- Keeps the heat of one cooking zone from the next in a gas grill's firebox. It is lifted out by hand for washing.
- Datum: y from the firebox's middle, z from its shelf.
- Shelf: at both ends, from y = 199 to 215, where an upright wall begins. Below the shelf the wall slopes in to y = 187 at z = -88.
- Slots in shelf and wall: 1.6 mm wide, from y = 193 to 205, down to z = -12.
- Briquette trays on both sides leave a gap of 8 mm.
- A flame channel crosses below the middle: 22 mm wide, top at z = -42. It must stay free.
- Grates begin at z = 58.
- The upright wall ends at z = 58, in a ledge out to y = 231. From there the rim rises to z = 74.
- The rear burner's housing hangs over the rear shelf: its front is at y = 185.8, its underside at z = 124.8. The part must come out past it.
- Flames on both sides, up to about 400 °C. No load but its own weight.
- Two per grill, 4,000 a year.

With 8 mm between the trays and nothing to carry, a flat plate is enough: 1.2 mm stainless 304, laser-cut, with no bends.

It stands on the shelf by a shoulder at each end. Below each shoulder a tab drops 8 mm into the slot and keeps the plate upright, with 0.4 mm of play across its thickness. The tabs' outer edges are 406 mm apart and the slots' 410 mm. At 400 °C the plate grows about 2.8 mm there, so it cannot jam.

It reaches from z = -56 to 46, which leaves 12 mm under the grates. The rear burner bars a straight lift, so the plate is raised 77 mm, brought 26 mm forward, with its shoulders 3 mm above the rim, and then lifted out. Its rear end passes the burner by 0.8 mm. The lower ends slope inwards to clear the firebox's front wall on that way, by 1.3 mm. A notch 30 mm wide and 18 mm high passes the flame channel with 4 mm on every side. The top corners are rounded to 5 mm for the hand that takes it out.

CAD program (CadQuery, mm):

```python
"""Separator."""

import cadquery as cq

T = 1.2


def both_ways(half):
    """An outline from its half, mirrored in its first coordinate."""
    return [*half, *[(-u, v) for u, v in reversed(half)]]


half = [(211, 46), (211, 0), (203, 0), (203, -8), (193, -8), (170, -56), (15, -56), (15, -38)]
result = (
    cq.Workplane("YZ")
    .polyline(both_ways(half))
    .close()
    .extrude(T / 2, both=True)
    .edges("|X")
    .edges(">Z")
    .fillet(5)
)
```
